We need 400 tyres a year for the driven wheel of an indoor AGV, which turns at 100 rpm and must reach at least 0.6 m/s on dry, dusty floors. The steel rim is 100 mm in diameter and 36 mm wide, with two grooves 6 mm wide and 2 mm deep that start 8 and 22 mm from its outer face and a knurl between them; 2 mm behind the rim stands the suspension's carrier, and at full compression a base plate comes within 69 mm of the axle. The tread carries 800 N, briefly 1,500 N, and passes 520 N along the floor in any direction.

At 100 rpm, 0.6 m/s needs a diameter of at least 115 mm, and the base plate allows less than 138. I choose 135 mm: 0.71 m/s, with 1.5 mm left at full compression.

The tread is as wide as the rim, 36 mm, so nothing reaches into the 2 mm gap behind. Its edges are rounded by 2 mm, which leaves a 32 mm flat and 25 N per millimetre at 800 N. For that load and for scrubbing on turns I take a hard polyurethane rubber, around 93 Shore A.

It is moulded and cured directly on the rim, 17.5 mm thick, and fills the grooves. A pull of 520 N becomes 520 x 67.5 / 50 = 702 N at the rim, only 0.06 MPa over the bonded surface. The grooves back up the bond against side force and the knurl against torque. The mould parts at the shoulder, so the tread has no seam.

The model, in OpenSCAD:

```openscad
// Tyre.

$fn = 192;

TYRE_D = 135;
TYRE_W = 36;
TYRE_EDGE = 2;
HUB_D = 100;
// with the knurl between them they key the tyre to the rim
RIM_GROOVES = [8, 22];
RIM_GROOVE_W = 6;
RIM_GROOVE_D = 96;

eps = 0.01;

module half_section() {
    hull() {
        translate([HUB_D / 2, 0])
            square([TYRE_EDGE, TYRE_W]);
        for (z = [TYRE_EDGE, TYRE_W - TYRE_EDGE])
            translate([TYRE_D / 2 - TYRE_EDGE, z])
                circle(r = TYRE_EDGE);
    }
    // ribs that sit in the rim grooves
    for (z = RIM_GROOVES)
        translate([RIM_GROOVE_D / 2, z])
            square([(HUB_D - RIM_GROOVE_D) / 2 + eps, RIM_GROOVE_W]);
}

rotate_extrude()
    half_section();
```
